- Closes the front of a camera housing on an inspection robot and holds the window, lamps and a daylight sensor.
- Datum: optical axis at the housing's front face.
- Housing: 88 × 94 mm, corners cut off by 19 mm and rounded to 12 mm, wall 3 mm. M3 threads at ±15 across and ±39.5 up, 9 mm deep, in ports flush with its end.
- Seal: a foam ring on the wall, 1.5 mm thick, to be squeezed by a third.
- Camera: lens 46 mm in diameter, reaching 9 mm out of the housing. Body behind it 50 × 60 mm.
- Mounting hub: inside the housing, on the right seen from the front, it comes to 31 mm from the axis.
- Window: glass, 58 × 3 mm, bonded.
- Also an 8 mm white lamp, an 8 mm daylight sensor and a 17 × 8 mm infrared lamp, whose leads run back past the camera.
- Dust and drips; 120 a year.

The lens sets the depth. It stands 9 mm proud; add 1 mm of air, 3 mm of glass and 1 mm to recess the glass from knocks, and the bezel is 14 mm thick. With stepped seats and 120 a year, I mill it from 6061-T6.

The window sits in a 58.2 mm seat. Behind it, a 50 mm opening clears the lens by 2 mm all round and leaves a 4 mm ledge for the adhesive.

The back face rests metal to metal on the screw ports. Round its edge a 1 mm rebate leaves the foam exactly two thirds of its thickness, however hard the screws are tightened.

The screw heads sink 9 mm, leaving 5 mm under them, so M3 × 12 screws enter the housing by 7 mm.

The white lamp and daylight sensor sit 34 and 33 mm to the left seen from the front, away from the hub, and the infrared lamp 37.5 mm up. All are outside the camera's outline, so their leads run straight back.

CAD program (CadQuery, mm):

```python
"""Left bezel, lying on its back face: z points out of the front, y is up."""

import math

import cadquery as cq

CLEARANCE = {3: 3.4, 4: 4.5, 5: 5.5, 6: 6.6, 8: 9}  # ISO 273 medium
POD_W = 88
POD_H = 94
POD_CHAMFER = 19
POD_WALL = 3
POD_PORT = (15, 39.5)
BEZEL_T = 14
BEZEL_SEAT = 5
WINDOW_D = 58
WINDOW_T = 3
LAMP_AT = (34, -13)
SENSOR_AT = (33, 15)
SLOT_Z = 37.5
POD_GAP = 1
WINDOW_SEAT = WINDOW_D + 0.2
WINDOW_BEVEL = 0.9


def pod_plate(thickness, inset=0):
    return (
        cq.Workplane("XY")
        .box(POD_W - 2 * inset, POD_H - 2 * inset, thickness, centered=(True, True, False))
        .edges("|Z")
        .chamfer(POD_CHAMFER - inset * (2 - math.sqrt(2)))
        .edges("|Z")
        .fillet(12 - inset)
    )


def pod_lid(thickness):
    """A plate for a tube's end, rebated for the gasket."""
    rebate = pod_plate(POD_GAP, POD_WALL + 0.3)
    return rebate.union(pod_plate(thickness - POD_GAP).translate((0, 0, POD_GAP)))


def bezel_blank(side):
    body = (
        cq.Workplane("XY", origin=(0, 0, POD_GAP))
        .slot2D(POD_H - 1, POD_W - 2, 90)
        .extrude(BEZEL_T - POD_GAP)
    )
    return (
        pod_lid(3)
        .union(body)
        .copyWorkplane(cq.Workplane("XY", origin=(0, 0, BEZEL_T)))
        .pushPoints([(0, 0)])
        .cboreHole(WINDOW_D - 8, WINDOW_SEAT, WINDOW_T + 1)
        .pushPoints([(side * x, y) for x, y in [LAMP_AT] + [SENSOR_AT] * (side < 0)])
        .hole(8.1)
        .pushPoints([(0, SLOT_Z)])
        .slot2D(17.2, 8.2)
        .cutBlind(-BEZEL_T)
        .pushPoints([(x, y) for x in (-POD_PORT[0], POD_PORT[0]) for y in (-POD_PORT[1], POD_PORT[1])])
        .cboreHole(CLEARANCE[3], 6, BEZEL_T - BEZEL_SEAT)
    )


side = -1

# the window's seat is the second largest radius on the front, after the bezel's own ends
result = (
    bezel_blank(side)
    .faces(">Z")
    .edges(cq.selectors.RadiusNthSelector(-2))
    .chamfer(WINDOW_BEVEL)
)
```
